This is the left half of a small toy robot's hip block, 200,000 a year. Datum: the robot's middle plane x = 0, x to its left; (y, z) run aft and up from the floor.

- Right half: meets at x = 0, with 5 mm screw posts at (-14.4, 149) and (16.5, 149.4) that reach to x = 1 and take 2.3 x 8 mm tapping screws.
- Thighs: turn on a 5 mm steel axle at (1.5, 145.5); their 13 mm hubs start at x = 17.45, the walls round them at x = 19.
- Steel rod, 3.4 mm, at (-7.2, 138), with a 5.4 x 2 collar centred on x = 0. It must sit fast, and carries a link from x = 18.7 outward.
- Rocker: upright 5.2 mm journal at y = 1.5, ending at z = 126.8, below a shoulder at z = 129.4 that rests on the block. Its 4.4 mm arm leaves sideways at z = 132 and swings ±8.2°.
- Torso: closes from front and back, and parts at y = 1.5. Its 1.8 mm floor starts at z = 153.5, open 9.15 either side of y = 1.5 and 14.4 either side of x = 0. A 5 mm screw boss runs fore and aft at x = 19, z = 160.6. Its front apron hangs down to z = 138.2, 12.1 mm either side of x = 0, narrowing below z = 143.2 to 7 mm at its lower edge.
- Motor lead: needs a passage of about 5.5 mm at (9.6, 137.8).

The upper body weighs 190 g.

The block has to locate an axle, a rod, a rocker and the torso from one datum, so I make it as one injection-moulded ABS shell with 1.8 mm walls, parted at x = 0.

The axle bears in a boss from x = 11.5 to 17.2, bored 5.2 mm, which leaves 0.25 mm to the thigh's hub. The rod's hole is loose near the collar and narrows to 3.35 mm over the last 2.9 mm, so the press grips only at the outer end. The collar stops against the boss.

The journal stands in a 5.45 mm bore. A side slot, about 5 mm either way, clears the rocker's arm at full swing. The front wall is open where the apron closes it.

A neck 18 mm long rises through the torso's floor. Ledges below and hooks above it trap the floor as the torso closes. A 1.8 mm fork reaches to x = 22.5 round the torso's screw boss, where the torso clamps it. Screws enter from the outer side, through 7.6 mm tubes that centre the right half's posts.

CAD program (build123d, mm):

```python
"""Left pelvis. X (u) runs aft, Y (v) up and Z (w) to the robot's left: the brief's y, z and x, from the same datum."""

import math
from functools import cache
from typing import NamedTuple
from build123d import *

WALL = 1.8
DRAFT, PIN_DRAFT, SEAM_DRAFT = 1.0, 0.5, 2.5
PLAY = 0.25  # on the diameter of moulded pivots
PILOT_D = 1.9
CLEAR_D = 2.6
BOSS_D, WELL_D, TUBE_D, WELL_FLOOR, REGISTER = 5.0, 5.0, 7.6, 2.0, 1.0
RIB, LEAD_IN, FIT = 1.1, 0.4, 0.2  # ribs, the mouths of bores, and the play round link pins and hip axle
VESTIGE = 0.55  # a notch under the torso's apron clears the stub of its gate
LEFT, RIGHT = 1, -1
LEG_X = 30
HIP, KNEE, ANKLE = (1.5, 145.5), (-3, 91.3), (15.5, 31)  # the trunk stands over the hip
HIP_RANGE = 12
THIGH_LINK = ((-7.2, 138), (-14.4, 79))  # the rod in the pelvis, and the pin on the shin
LINK_PIN = 3.4
ROD_COLLAR = (5.4, 2)
AXLE_D = 5
TAKE_UP, PRESSED = 0.09, {HIP: 230, KNEE: 258, ANKLE: 125}  # how far a pivot's hole is set off its pin's axis, and the way, in degrees, in which each pin is pressed
THIGH_FLAT = 11
PELVIS = [(-20.8, 153.2), (-17.9, 134.8, 14), (-15.4, 129.8, 1), (-11, 126.6, 1.5), (4, 124.3, 16), (16, 130.6, 14), (20.4, 142, 20), (21, 153.2)]
PELVIS_SEAT = {4: (1, 2.6), 5: (-3, 2.6), 6: (-1.2, 0.8)}  # these corners are drawn in at its sides, but the rocker needs the room
PELVIS_W, PELVIS_LIP, PELVIS_NECK, PELVIS_HOOK = 17.2, 18.6, 9, 11.5  # neck and hook
PELVIS_EAR = (8.4, 1.8, 22.5)  # height, thickness and reach of the forks that the lowest screws of the torso clamp
PELVIS_SCREWS = [(-14.4, 149), (16.5, 149.4)]
APRON = [(7, 138.2), (12.1, 143.2), (12.1, 155)]  # left half, as (x, z)
WIRE_HOLE, WIRE_HOLE_D = (9.6, 137.8), 5.7  # a motor's plug passes it
TORSO_FLOOR = 153.5
WAIST_SCREW = (19, 160.6)
ROCKER_Z = 132
ROCKER_TOE = 4.4
ROCKER_FOOT = (126.8, 129.4)
ROCKER_JOURNAL = 5.2


def turned(point, about, angle):
    a, du, dv = math.radians(angle), point[0] - about[0], point[1] - about[1]
    return about[0] + du * math.cos(a) - dv * math.sin(a), about[1] + du * math.sin(a) + dv * math.cos(a)


def toward(point, distance, angle):
    return turned((point[0] + distance, point[1]), point, angle)


def rectangle(u0, u1, v0, v1, radius=0):
    return [(u0, v0, radius), (u1, v0, radius), (u1, v1, radius), (u0, v1, radius)]


def outline(corners, grow=0.0):
    """A polygon of (u, v) or (u, v, radius), moved outward by grow."""
    points = [Vector(c[0], c[1]) for c in corners]
    hand = math.copysign(1, sum(a.cross(b).Z for a, b in zip(points, points[1:] + points[:1])))
    ends, edges = [], []
    for k, corner in enumerate(corners):
        before, after = (points[k] - points[k - 1]).normalized(), (points[(k + 1) % len(points)] - points[k]).normalized()
        bend = math.atan2(before.cross(after).Z, before.dot(after))
        out = (before - after).normalized() * math.copysign(1, bend)
        point = points[k] + out * (hand * grow / math.cos(bend / 2))
        if len(corner) > 2 and corner[2]:
            radius = max(corner[2] + grow * math.copysign(1, bend * hand), 0.15)
            run = radius * math.tan(abs(bend) / 2)
            ends.append((point - before * run, point - (before - after).normalized() * (radius / math.cos(bend / 2) - radius), point + after * run))
        else:
            ends.append((point,))
    for this, following in zip(ends, ends[1:] + ends[:1]):
        edges += [Edge.make_three_point_arc(*this)] if len(this) == 3 else []
        edges.append(Edge.make_line(this[-1], following[0]))
    return Wire(edges)


def prism(corners, w0, w1, grow=0.0, draft=DRAFT):
    """The outline at w0, narrowing toward w1 by the draft; a negative draft widens it."""
    taper = abs(w1 - w0) * math.tan(math.radians(draft))
    return Solid.make_loft([Pos(Z=w0) * outline(corners, grow), Pos(Z=w1) * outline(corners, grow - taper)], ruled=True)


def post(at, d, w0, w1, draft=PIN_DRAFT, edge=0.0):
    """A round boss, pin or hole of diameter d at w0, narrowing toward w1, where its edge may be broken."""
    r1, way = d / 2 - abs(w1 - w0) * math.tan(math.radians(draft)), math.copysign(1, w1 - w0)
    return spun([(0, w0), (d / 2, w0), *([(r1, w1 - way * edge), (r1 - edge, w1)] if edge else [(r1, w1)]), (0, w1)], at)


def funnel(at, d, w0, w1, edge=LEAD_IN, draft=PIN_DRAFT):
    """A hole with a lead-in at its mouth w0, narrowing to diameter d at w1."""
    r, way = d / 2 + lean(abs(w1 - w0), draft), math.copysign(1, w1 - w0)
    return spun([(0, w0 - way * 0.1), (r + edge + 0.1, w0 - way * 0.1), (r, w0 + way * edge), (d / 2, w1), (0, w1)], at)


def spun(profile, at=(0, 0)):
    """A profile of (radius, w) turned about the pull."""
    return Solid.revolve(Face(Plane.XZ * outline(profile)), 360, Axis.Z).moved(Pos(*at))


def roller(profile, plane):
    """A profile of (radius, distance) turned about the normal of a plane."""
    return plane * spun(profile)


def upright(profile, u=0):
    """A profile of (radius, v) turned about an upright axis in the seam."""
    return roller(profile, Plane((u, 0, 0), (0, 0, -1), (0, 1, 0)))


def rod(d, start, end):
    return [(0, start), (d / 2, start), (d / 2, end), (0, end)]


def bar(profile, u0=-60, u1=60):
    """A side profile of (v, w), carried across."""
    return Solid.extrude(Face(Plane.YZ.offset(u0) * outline(profile)), (u1 - u0, 0, 0))


class Moulding(NamedTuple):
    form: Part  # what the cavity gives
    hollow: Part  # what the core takes out of it
    spigots: tuple = ()  # what reaches across the parting
    land: Part = None  # the core's side of the parting, where that isn't the seam


@cache
def shot(moulding):
    with BuildPart() as piece:
        add(moulding.form)
        add(moulding.hollow, mode=Mode.SUBTRACT)
        if moulding.spigots:
            add(list(moulding.spigots))
    return piece.part


def moulded(moulding, *mirrors):
    piece = shot(moulding)
    for plane in mirrors:
        piece = mirror(piece, about=plane)
    return piece


def boss(at, d=BOSS_D, start=-1.0):
    return post(at, d, start, 36, -PIN_DRAFT)


def web(at, angle, length=9, start=0.6, wide=RIB):
    """A rib that ties a boss to the wall beside it."""
    return prism([turned((at[0] + u, at[1] + v), at, angle) for u, v in ((0, -wide / 2), (length, -wide / 2), (length, wide / 2), (0, wide / 2))], start, 36, draft=-PIN_DRAFT)


def pilot(at, depth, reach=REGISTER):
    return post(at, PILOT_D, -reach - 0.5, min(depth, 14 - reach))


def spigot(at, reach=REGISTER, start=0.3):
    """The end of a screw's boss, which registers in the tube of the other half."""
    return post(at, BOSS_D + lean(start + reach, PIN_DRAFT), start, -reach, edge=0.3).cut(pilot(at, start + 1, reach))


def well(at, reach=REGISTER):
    return post(at, WELL_D, reach + WELL_FLOOR, 45, -PIN_DRAFT)


def socket(at, reach=REGISTER):
    """The register and the screw's hole at the end of a tube."""
    r, top = BOSS_D / 2 + 0.08, reach + WELL_FLOOR + 0.5
    return spun([(0, reach - 3.5), (r + lean(3.5), reach - 3.5), (r, reach), (CLEAR_D / 2 + lean(2.5), reach), (CLEAR_D / 2, top), (0, top)], at)


def lean(depth, draft=DRAFT):
    return depth * math.tan(math.radians(draft))


def hole_for(pivot, way=1):
    """The middle of the hole in which a pivot's pin bears."""
    return toward(pivot, -way * TAKE_UP, PRESSED[pivot])


def pelvis_body(w0, w1, grow=0.0):
    """Its side outline from w0 to w1, with the seat rounded off toward the side."""
    sections = []
    for w in (w0, (w0 + w1) / 2, w1):
        share = (w / PELVIS_W) ** 2
        corners = [(u + share * PELVIS_SEAT.get(k, (0, 0))[0], v + share * PELVIS_SEAT.get(k, (0, 0))[1], *radius) for k, (u, v, *radius) in enumerate(PELVIS)]
        sections.append(Pos(Z=w) * outline(corners, grow - lean(w)))
    return Solid.make_loft(sections)


@cache
def pelvis(side):
    neck_w, middle, axle, (ear_h, ear_t, ear_w) = PELVIS_W - 3, Pos(HIP[0], 0), hole_for(HIP), PELVIS_EAR
    ledges, hook_v = {-1: TORSO_FLOOR + 0.03, 1: TORSO_FLOOR + lean(PELVIS_NECK + 0.15, SEAM_DRAFT)}, TORSO_FLOOR + WALL + 0.1  # the torso's floor wedges between them, in front and behind
    (screw_w, screw_v), slot, grip, loose = WAIST_SCREW, BOSS_D / 2 + 0.05, (LINK_PIN - 0.05) / 2, (LINK_PIN + 0.25) / 2
    with BuildPart() as form:
        add(pelvis_body(0, PELVIS_W))
        add(prism([PELVIS[1][:2], *PELVIS[2:4], (-6, 126.8), (-6, 137)], 0, PELVIS_LIP, grow=0.4).intersect(bar([(120, -1), (132.4, -1), (131.4, 15), (130.8, PELVIS_LIP + 1), (120, PELVIS_LIP + 1)])))
        add(bar([(120, 7), (129.4, PELVIS_LIP + 0.5), (120, PELVIS_LIP + 0.5)]), mode=Mode.SUBTRACT)
        add(middle * prism(rectangle(-PELVIS_NECK, PELVIS_NECK, 150, screw_v + ear_h / 2 + 0.3), 0, neck_w))
        add([middle * prism(rectangle(way * (PELVIS_NECK - 1), way * PELVIS_HOOK, *band), 0, neck_w - 0.2, draft=PIN_DRAFT) for way, v in ledges.items() for band in ((152, v), (hook_v, hook_v + WALL))])
        add(middle * prism(rectangle(-ear_t, 0, screw_v - ear_h / 2, screw_v + ear_h / 2), neck_w - 1, ear_w, grow=0.05, draft=PIN_DRAFT).cut(
            bar([(screw_v - slot, screw_w - slot - 0.1, slot - 0.1), (screw_v + slot, screw_w - slot - 0.1, slot - 0.1), (screw_v + slot + 0.07, ear_w + 1), (screw_v - slot - 0.07, ear_w + 1)], -5, 5)))
        add(post(THIGH_LINK[0], LINK_PIN + 2.6, PELVIS_W - 1, PELVIS_W + 1.2, 2, 0.3))
        add(funnel(axle, AXLE_D + FIT - 0.02, PELVIS_W, PELVIS_W - LEAD_IN - 0.1), mode=Mode.SUBTRACT)
        if side == LEFT:
            add([well(at) for at in PELVIS_SCREWS], mode=Mode.SUBTRACT)
    with BuildPart() as hollow:
        add([pelvis_body(-0.5, PELVIS_W - WALL, -WALL), middle * prism(rectangle(WALL - PELVIS_NECK, PELVIS_NECK - WALL, 149, 170), -0.5, neck_w - WALL)])
        add(bar([(APRON[0][1] - 0.4, -0.5), *[(v - 0.25 + 0.15 * k, w + 0.25 - 0.2 * (k == 2)) for k, (w, v) in enumerate(APRON)], (APRON[-1][1] + 0.05, -0.5)], -25, -14))
        add(prism(rectangle(-25, -14, APRON[0][1] - VESTIGE, APRON[0][1]), -0.5, 1.8))
        add([post(HIP, AXLE_D + 3.6, 11.5, 20, -DRAFT), web(HIP, 90, 8, 12.6, WALL), post(THIGH_LINK[0], LINK_PIN + 2.6, ROD_COLLAR[1] / 2, 20, -0.7)], mode=Mode.SUBTRACT)
        add(middle * prism(rectangle(-ROCKER_JOURNAL / 2 - WALL, ROCKER_JOURNAL / 2 + WALL, 120, ROCKER_FOOT[1] - 0.1), -1, 20, draft=-PIN_DRAFT), mode=Mode.SUBTRACT)
        add(spun([(0, 0.9), (loose + 0.55, 0.9), (loose + 0.16, 1.35), (loose, PELVIS_W - 2.3), (grip, PELVIS_W - 1.7), (grip, 20), (0, 20)], THIGH_LINK[0]))  # the rod is pressed in up to its collar
        add([funnel(axle, AXLE_D + FIT, 11.5, PELVIS_W), post(WIRE_HOLE, WIRE_HOLE_D, 5, 25), upright(rod(ROCKER_JOURNAL + PLAY, ROCKER_FOOT[0] - 0.3, ROCKER_Z), HIP[0])])
        sweep, high = PELVIS_LIP * math.tan(math.radians(rocker_turn(HIP_RANGE))) + ROCKER_TOE / 2 + 0.1, ROCKER_TOE / 2 + 0.3
        add(middle * prism(rectangle(-sweep, sweep, ROCKER_Z - high, ROCKER_Z + high, 0.6), 8, 25, grow=0.1, draft=PIN_DRAFT))
        if side == RIGHT:
            add([f for at in PELVIS_SCREWS for f in (boss(at), web(at, 90, 4, 0.1))], mode=Mode.SUBTRACT)
            add([pilot(at, PELVIS_W - WALL - 0.3) for at in PELVIS_SCREWS])
        else:
            add([boss(at, TUBE_D) for at in PELVIS_SCREWS], mode=Mode.SUBTRACT)
            add([socket(at) for at in PELVIS_SCREWS])
    return Moulding(form.part, hollow.part, tuple(spigot(at) for at in PELVIS_SCREWS) if side == RIGHT else ())


ROCKER_REACH = LEG_X - THIGH_FLAT + WALL / 2  # to the middle of the thigh's wall


def rocker_turn(hip):
    """The rocker's angle for the left hip's."""
    return math.degrees(math.atan((HIP[1] - ROCKER_Z) * math.tan(math.radians(hip)) / ROCKER_REACH))


result = moulded(pelvis(LEFT))
```
